Rain must not get into the outer end of a drone's arm, where a round tube ends flush with the collar of a motor mount.

- Tube: 80 mm outside, 76 mm bore, cut square.
- Collar round it: 80.2 mm bore, 88 mm outside, its face level with the tube's end.
- Inside the tube the first 40 mm are free. Outside nothing limits the length, but every gram sits at the end of a long arm.
- No load apart from vibration and the odd knock in handling.
- It stays on for the life of the arm.
- Quantity: 240 a year.

A round lid for a round hole is a lathe job, and 240 a year do not call for a mould. I turn it from 6061-T6 and anodise it.

A 10 mm deep plug, 75.6 mm across, enters the 76 mm bore. The 0.2 mm left all round is room for adhesive, which both holds the cap and seals it. A small chamfer starts the plug in the tube.

The rim is 84 mm across. It covers the tube's edge and the thin gap between tube and collar, and still lies within the collar's 88 mm, so it does not catch. It is 5 mm thick with a 1.5 mm chamfer against knocks.

Because the cap rides at the tip of the arm, it is hollowed from inside: the end wall and the plug's wall are both 2.5 mm.

CAD program (CadQuery, mm):

```python
"""Arm cap."""

import cadquery as cq

LEAD_IN = 0.8
TUBE_D = 80
OUTER_WALL = 2
CAP_D, CAP_T, CAP_PLUG, CAP_PLUG_D = 84, 5, 10, TUBE_D - 2 * OUTER_WALL - 0.4
CAP_OUTLINE = [(0, CAP_T), (CAP_D / 2 - 1.5, CAP_T), (CAP_D / 2, CAP_T - 1.5), (CAP_D / 2, 0), (CAP_PLUG_D / 2, 0), (CAP_PLUG_D / 2, LEAD_IN - CAP_PLUG),
               (CAP_PLUG_D / 2 - LEAD_IN, -CAP_PLUG), (CAP_PLUG_D / 2 - 2.5, -CAP_PLUG), (CAP_PLUG_D / 2 - 2.5, CAP_T - 2.5), (0, CAP_T - 2.5)]

result = cq.Workplane("XZ").polyline(CAP_OUTLINE).close().revolve(360, (0, 0, 0), (0, 1, 0))
```
